This plate is the front side of an outer link in a 16B-1 roller chain, and a tool pocket is clamped to its front face. Positions count from the midpoint between the two chain pins, with x along the chain and y toward the tool. The 8.28 mm pins sit at x ±12.7 and must stay fast; the next links' pins are 25.4 mm further on, with plates in the same plane. Two 4 mm dowels on the pocket enter at x ±12, y 24 and slide out when it is changed. An M6 screw with a 10 mm head pulls from behind at y 19 with 4 kN, while the pocket's foot is open to 9 mm radius around it. Beyond y 30.5 a heel of the pocket hangs down past the plate. The plate carries 750 N of chain pull, in oil and coolant mist. 600 are needed a year.

The plate is flat, so I laser cut it from 3 mm 42CrMo4, harden it, and grind the pin and dowel bores afterwards, when the steel no longer moves. A blanking die would not pay at 600 a year.

Lobes of R10 around the pins leave 5.4 mm to the next plate. The tool side is a plain rectangle to y 30, which stops 0.5 mm short of the heel. The pin holes are 8.25 mm, a 0.03 mm press fit; the dowel holes are 4.03 mm, so the pocket lifts off. The screw hole is 6.6 mm.

The pull runs about 11 mm off the centre of the section through a pin hole and the dowel hole beside it: 750 / 83 + 750 × 10.9 × 20.9 / 10,900 = 25 MPa. The screw matters more, since it bends the plate across the pocket's 18 mm opening. I estimate several hundred MPa there, still to be tested, and harden the whole plate to about 40 HRC.

The part in CadQuery (millimetres):

```python
"""Link plate; the tool side points to -Y, so y 24 in the brief is y -24 here."""

from math import sqrt
import cadquery as cq

PITCH = 25.4
PIN_XS = (-PITCH / 2, PITCH / 2)
PLATE_T = 3
LOBE_R = 10
WAIST_R = 15
PLATE_END = -30
PLATE_CORNER_R = 2
PIN_HOLE_D = 8.25
DRAW_Y = -19
DRAW_HOLE_D = 6.6
DOWEL_HOLE_D = 4.03  # slips into the link plate
DOWEL_SPACING = 24
DOWEL_Y = -24
DOWELS = [(-DOWEL_SPACING / 2, DOWEL_Y), (DOWEL_SPACING / 2, DOWEL_Y)]


def plate_outline():
    """Two lobes and a waist, with a plain rectangle on the tool side."""
    waist_y = sqrt((LOBE_R + WAIST_R) ** 2 - (PITCH / 2) ** 2)
    side_x = PITCH / 2 + LOBE_R
    # where the lobes run into the waist
    join_x = PITCH / 2 * WAIST_R / (LOBE_R + WAIST_R)
    join_y = waist_y * LOBE_R / (LOBE_R + WAIST_R)
    return (
        cq.Workplane("XY")
        .moveTo(-side_x, PLATE_END)
        .lineTo(-side_x, 0)
        .threePointArc((-PITCH / 2, LOBE_R), (-join_x, join_y))
        .threePointArc((0, waist_y - WAIST_R), (join_x, join_y))
        .threePointArc((PITCH / 2, LOBE_R), (side_x, 0))
        .lineTo(side_x, PLATE_END)
        .close()
    )


plate = (
    plate_outline()
    .extrude(PLATE_T)
    .faces("<Y")
    .edges("|Z")
    .fillet(PLATE_CORNER_R)
    .faces(">Z")
    .workplane(origin=(0, 0, PLATE_T))
    .pushPoints([(x, 0) for x in PIN_XS])
    .hole(PIN_HOLE_D)
    .pushPoints([(0, DRAW_Y)])
    .hole(DRAW_HOLE_D)
    .pushPoints(DOWELS)
    .hole(DOWEL_HOLE_D)
)

result = plate
```
